Turning a pipette's volume dial should give one click per microlitre, and the dial must then hold its setting; the spring that does this must add little to the 50 N mm for which the button is built. The dial's rim has 100 V-shaped teeth, 0.2 mm deep, 15.2 mm across the tips and 1.8 mm high, with a gap at (7.4, 0) from the dial's axis. The spring is clamped on a post, 0.6 mm above the foot of the teeth, by a 2.2 mm screw at (4.6, 10), with a 1.5 mm peg at (-0.9, 10.1) beside it and the handle's wall at x = 9.4; a sweep of the range makes 900 clicks, the pipette is autoclaved at 121 °C, and 30,000 springs are needed a year.

The room beside the dial is flat and narrow, so the spring is a flat blank whose arm bends in its own plane. Stamping makes it from 0.4 mm stainless 301, with no bend to scatter the force, and the nose lies true to the holes.

The arm is 0.55 mm wide and about 10.6 mm long. Its nose has the same flank angle as the tooth gaps and is set 0.4 mm too far in, so it presses with 3 x 193,000 x 0.0055 x 0.4 / 10.6³ = 1.1 N. On the 40° flanks that holds the dial with about 1.1 x 0.84 x 7.5 = 7 N mm before friction.

Over a tooth the arm bends 0.54 mm: 1.5 x 193,000 x 0.55 x 0.54 / 10.6² = 765 MPa, which spring-hard 301 bears. It then still clears the handle by 0.7 mm. The peg's hole, 5.5 mm from the screw's, keeps the blank from swivelling and losing its preload.

CAD program (build123d, mm):

```python
"""Click spring."""

from math import pi
from build123d import *

screw_hole = 2.3
clicks = (7.6, 0.2, 100)
post_at = (4.6, 10)
click_t = 0.4
click_w = 0.55
click_len = 10.6
click_nose = 0.6
click_preload = 0.4
peg_at = (-0.9, 10.1)
peg_d = 1.5


def click_outline():
    """Corners of the click spring, with their radii: an arm that bends in its own plane, drawn free, 0.4 into the dial."""
    radius, depth, count = clicks
    tip, spread = radius - depth - click_preload, click_nose * pi * radius / count / depth
    inner, outer, back, eye, tail = tip + click_nose, tip + click_nose + click_w, post_at[1] + 2.3, post_at[0] + 2.3, peg_at[0] - 1.5
    return [(tip, 0, 0.2), (inner, -spread, 0.2), (outer, -spread, 0.2), (outer, back, 0.8), (2.4, back, 0.8), (1.6, peg_at[1] + 1.5, 0.8),
            (tail, peg_at[1] + 1.5, 1), (tail, peg_at[1] - 1.5, 1), (1.6, peg_at[1] - 1.5, 0.8), (2.4, post_at[1] - 2.3, 0.8),
            (eye, post_at[1] - 2.3, 1), (eye, click_len, 0.3), (inner, click_len, 0.3), (inner, spread, 0.3)]


with BuildPart() as leaf:
    with BuildSketch() as blank:
        Polygon(*[(x, y) for x, y, _ in click_outline()], align=None)
        for x, y, radius in click_outline():
            fillet(blank.vertices().sort_by_distance((x, y))[0], radius)
        for at, d in ((post_at, screw_hole), (peg_at, peg_d + 0.05)):
            with Locations(at):
                Circle(d / 2, mode=Mode.SUBTRACT)
    extrude(amount=click_t)

result = leaf.part
```
